A toy robot's left leg is a hollow boot that closes round its hip lever and its shoe. This is the rear half. Datum: the hip axis on the seam plane; places are (outward, up) in mm, y to the back.
- Front half, which meets this one at y = 0: bosses for 2.2 mm screws at (14.5, -12), (4.5, -31) and (29.5, -39), of which the first and third end at y = -0.9, and a 3 mm peg at (4, -19) that reaches y = 3.
- Hip lever: a shank 11 wide and 10 thick leaves the axis 62° below outward. Its 1.8 mm tongue lies on the first screw and the peg, and brings up to 0.36 N m.
- Shoe: a 1.8 mm tongue on the third screw. Its rim runs from height -52.5 at the seam to -44.5 at y = 27.
- The body's hip dome has 11 mm radius; the leg swings 49° round it.
- A cone of 17.5 mm radius stands 26 mm inboard, at heights -19 to -39.
- Falls from 0.8 m. 200,000 a year.

Two tongues must be clamped and the halves must also meet, so the three screw bosses end at two levels. Those at hip and shoe stop 0.9 mm short of the seam and grip a 1.8 mm tongue with the front half. The one at the knee reaches the seam.

The hip's torque passes through the first screw and the peg, 12.6 mm apart: 360/12.6 = 29 N on each. A 3.1 mm socket here supports the peg's far end, so it is held on both sides of the tongue. The shank lies in a notch 0.4 mm wider than itself.

The rest is an ABS shell with 1.5 mm walls, moulded with its pull to the back, in line with the screw wells. The top is hollowed to 11.8 mm radius, 0.8 mm clear of the hip dome. The lower edge follows the shoe's rim 0.1 mm above it. A shallow groove marks the top of the boot.

The model, in build123d:

```python
"""Left leg rear."""

import math
from bisect import bisect
from functools import cache
from build123d import *

FRONT, REAR = -1, 1
WALL = 1.5
DRAFT = 0.6
FAR = 45  # a cutter's reach, beyond every skin
CLEAR_D = 2.4
WELL_D = 4.7
WELL_BOSS_D = 7
LEG_ROWS = [(-54, 3.4, 39.4, 26, 0.62, 24, 0.62), (-45, 1.6, 38.6, 25.5, 0.62, 23.5, 0.62), (-35, -1.6, 35.6, 22.5, 0.62, 21, 0.62), (-24, -4.6, 31, 20.5, 0.62, 19.5, 0.62),
            (-14, -5.1, 25, 18.5, 0.62, 18, 0.62), (-6, -3.9, 18.6, 15, 0.6, 15, 0.6), (-1.5, -2.2, 13.6, 11.5, 0.6, 11.5, 0.6)]
LOBE_R = 11
ROOT_HALF = 5
RELIEF = 0.5
BOOT_LINE = ((13, -24.2), 19)
CUFF_STEP, BOOT_GROOVE = 0.7, 1.1
LEG_SCREWS = ROOT_SCREW, KNEE_SCREW, SHOE_SCREW = [(14.5, -12), (4.5, -31), (29.5, -39)]
ROOT_PEG = (4, -19)
ROOT_PEG_D = 3
ROOT_ANGLE = -62
ROOT_WIDTH = 11
TONGUE_HALF = 0.9
KNEE = (12.6, -24)
KNEE_SIZE = (12.7, 8.8)
KNEE_TIP_R = 3.5
KNEE_RIM = (1.8, 0.7)  # width, height
SHOE_EDGE = {FRONT: [(0, -53), (14, -49.8), (28, -42.5)], REAR: [(0, -53), (13, -51), (27, -45)]}  # (depth, z)


def polar(r, angle, about=(0, 0)):
    return about[0] + r * math.cos(math.radians(angle)), about[1] + r * math.sin(math.radians(angle))


def bearing_of(a, b):
    return math.degrees(math.atan2(b[1] - a[1], b[0] - a[0]))


def eased(rows, count=200):
    """Rows at even steps, on curves that pass through the given ones and never overshoot them."""
    steps = [math.hypot(b[0] - a[0], max(abs(v - u) for u, v in zip(a[1:], b[1:]))) for a, b in zip(rows, rows[1:])]
    rates = [[(v - u) / h for u, v in zip(a, b)] for a, b, h in zip(rows, rows[1:], steps)]
    slopes = [rates[0], *([2 * p * q / (p + q) if p * q > 0 else 0 for p, q in zip(a, b)] for a, b in zip(rates, rates[1:])), rates[-1]]
    out = []
    for i in range(count):
        s, k = i * sum(steps) / (count - 1), 0
        while k < len(steps) - 1 and s > steps[k]:
            s, k = s - steps[k], k + 1
        t, h = s / steps[k], steps[k]
        out.append([(1 + 2 * t) * (1 - t) ** 2 * a + t * (1 - t) ** 2 * h * p + t * t * (3 - 2 * t) * b + t * t * (t - 1) * h * q for a, b, p, q in zip(rows[k], rows[k + 1], slopes[k], slopes[k + 1])])
    return out, sum(steps)


def row_at(fine, station, grow):
    """The row at a station of the skin that lies grow outside the given one."""
    row = [station]
    for column, outward in enumerate((-1, 1, 1, 0, 1, 0), 1):
        curve = []
        for before, here, after in zip(fine[:1] + fine, fine, fine[1:] + fine[-1:]):
            normal = math.atan2(after[column] - before[column], after[0] - before[0])
            curve.append((here[0] - outward * grow * math.sin(normal), here[column] + outward * grow * math.cos(normal)))
        k = min(max(bisect([s for s, _ in curve], station), 1), len(curve) - 1)
        (s0, v0), (s1, v1) = curve[k - 1], curve[k]
        row.append(v0 + (v1 - v0) * (station - s0) / (s1 - s0))
    return row


def section(row, side, place, past):
    """One half of a cross-section. It starts a little past the parting and leans in from there, for draft."""
    station, start, end = row[:3]
    depth, full = row[3:5] if side == FRONT else row[5:7]
    middle, half, rise = (start + end) / 2, (end - start) / 2, full * (depth + past)
    quarter = [(half, -past), (half - 0.03 * rise, rise - past), (full * half, depth)]
    poles = [place(station, middle + u, v) for u, v in quarter + [(-u, v) for u, v in reversed(quarter)]]
    poles = [(x, side * v, z) for x, v, z in poles]
    return Wire([Edge.make_bspline(poles, [0, 0, 0, 0, 1, 1, 2, 2, 2, 2], 3), Edge.make_line(poles[-1], poles[0])])


def plain(station, across, depth):
    return across, depth, station


def skin(rows, side, grow, place=plain, past=1.0):
    """The solid half of a lofted body, grow outside its rows (inside, if negative); it reaches past the parting."""
    fine, length = eased(rows)
    first, last, count = fine[0][0], fine[-1][0], max(round(length / 4), 12)
    stations = [fine[round(k * (len(fine) - 1) / (count - 1))][0] for k in range(count)]
    return Solid.make_loft([section(row_at(fine, s + grow * (2 * s - first - last) / (last - first), grow), side, place, past + grow / 10) for s in stations])


def drafted_ends(rows):
    """Tilts a body's two flat ends, for draft."""
    middle, half = (rows[0][0] + rows[-1][0]) / 2, (rows[-1][0] - rows[0][0]) / 2
    return lambda z, x, depth: (x, depth, z - 0.014 * depth * (z - middle) / half)


@cache
def leg(side, grow=0):
    return skin(LEG_ROWS, side, grow, drafted_ends(LEG_ROWS))


def block(xs, ys, zs):
    return Solid.make_box(*(abs(b - a) for a, b in (xs, ys, zs)), Plane((min(xs), min(ys), min(zs))))


def past_seam(side):
    """What lies beyond the parting of a half shell."""
    return block((-200, 200), (0, -side * 10), (-200, 200))


def post(place, d, y0, y1, draft=DRAFT):
    """A round along y: d across at y0, widening toward y1 by the draft (narrowing, if negative)."""
    base, length = Plane((place[0], y0, place[1]), x_dir=(0, 0, 1), z_dir=(0, y1 - y0, 0)), abs(y1 - y0)
    if not draft:
        return Solid.make_cylinder(d / 2, length, base)
    return Solid.make_cone(d / 2, d / 2 + length * math.tan(math.radians(draft)), length, base)


def pin(place, d, y0, y1):
    return post(place, d, y0, y1, 0)


def well(place, floor):
    """A screw's way in from behind: the well for its head, and the hole through the well's floor."""
    return post(place, WELL_D, floor + WALL, FAR).fuse(pin(place, CLEAR_D, floor - 1, floor + WALL))


def slab(sketch, y0, y1, draft=0):
    """A sketch in (x, z), drawn from y0 to y1; it narrows on the way by the draft (widens, if negative)."""
    solids = [Solid.extrude(Plane.XZ.offset(-y0) * face, (0, y1 - y0, 0)) for face in sketch.faces()]
    if draft:
        base = Plane((0, y0, 0), z_dir=(0, y1 - y0, 0))
        solids = [s.draft([f for f in s.faces() if abs(f.normal_at().Y) < 0.5], base, draft) for s in solids]
    return solids[0] if len(solids) == 1 else Compound(solids)


def link(a, b, width):
    with BuildSketch() as sketch:
        with Locations(((a[0] + b[0]) / 2, (a[1] + b[1]) / 2)):
            SlotCenterToCenter(math.dist(a, b), width, rotation=bearing_of(a, b))
    return sketch.sketch


def under(edge, side, rise=0):
    """All that lies under a curve (depth, z), from side to side."""
    points = [(side * depth, z + rise) for depth, z in edge]
    with BuildPart() as part:
        with BuildSketch(Plane.YZ):
            with BuildLine():
                Spline(*points)
                Polyline(points[-1], (points[-1][0], -80), (0, -80), points[0])
            make_face()
        extrude(amount=FAR + 5, both=True)
    return part.part


def above_line(side, place, angle, rise, height=60):
    """A band over a slanted line, through a half limb."""
    with BuildSketch() as band:
        with Locations(polar(rise, angle + 90, place)):
            Rectangle(100, height, rotation=angle, align=(Align.CENTER, Align.MIN))
    return slab(band.sketch, -side * 3, side * 30, -1)


def stepped(limb, side, grow, place, angle):
    """A limb that is slimmer above a slanted line, like a sleeve in a gauntlet or a boot."""
    return limb(side, grow).cut(above_line(side, place, angle, grow).cut(limb(side, grow - CUFF_STEP)))


@cache
def leg_body(side, grow=0):
    """The leg's outside, hollowed at the top to swing round the hip."""
    with BuildPart() as body:
        add(stepped(leg, side, grow, *BOOT_LINE))
        add(post((0, 0), 2 * (LOBE_R + 0.8 - grow), -side * 3, side * 30, 1), mode=Mode.SUBTRACT)
    return body.part


def root_notch(side, grow=0):
    return slab(link((0, 0), polar(12, ROOT_ANGLE), ROOT_WIDTH + 0.4 + 2 * grow), -side * 3, side * (ROOT_HALF + 0.1 + grow), DRAFT)


def knee_outline(grow=0):
    """Two arcs that meet in round tips."""
    half_length, half_height = KNEE_SIZE
    with BuildSketch() as outline:
        with BuildLine():
            for way in (1, -1):
                ThreePointArc((-half_length, 0), (0, way * half_height), (half_length, 0))
        make_face()
        fillet(outline.vertices(), KNEE_TIP_R)
        if grow:
            offset(amount=grow)
    return Pos(*KNEE) * Rot(0, 0, BOOT_LINE[1] - 7) * outline.sketch


def knee_rim():
    width, height = KNEE_RIM
    with BuildPart() as rim:
        add(slab(knee_outline(width + 0.3), -2, -26, 1))
        add(leg_body(FRONT, height), mode=Mode.INTERSECT)
        add(slab(knee_outline(0.1), -1, -27), mode=Mode.SUBTRACT)
    return rim.part


def leg_half(side, bosses):
    with BuildPart() as room:
        add(leg_body(side, -WALL))
        add(bosses, mode=Mode.SUBTRACT)
    with BuildPart() as half:
        add([leg_body(side), knee_rim()] if side == FRONT else leg_body(side))
        add(above_line(side, *BOOT_LINE, 0, BOOT_GROOVE).cut(leg(side, -CUFF_STEP - RELIEF)), mode=Mode.SUBTRACT)
        add(room.part, mode=Mode.SUBTRACT)
        add(root_notch(side), mode=Mode.SUBTRACT)
        add(under(SHOE_EDGE[side], side, 0.6), mode=Mode.SUBTRACT)
        add(past_seam(side), mode=Mode.SUBTRACT)
    return half.part


def boss_level(place):
    """Two of a leg's screws clamp a tongue between their bosses."""
    return 0 if place == KNEE_SCREW else TONGUE_HALF


@cache
def make_left_leg_rear():
    socket = post(ROOT_PEG, ROOT_PEG_D + 2.6, TONGUE_HALF, 30).cut(post(ROOT_PEG, ROOT_PEG_D + 0.1, TONGUE_HALF, 30, -DRAFT))
    with BuildPart() as half:
        add(leg_half(REAR, [socket, *[post(place, WELL_BOSS_D, boss_level(place), 30) for place in LEG_SCREWS]]))
        add([well(place, boss_level(place)) for place in LEG_SCREWS], mode=Mode.SUBTRACT)
    return half.part


result = make_left_leg_rear()
```
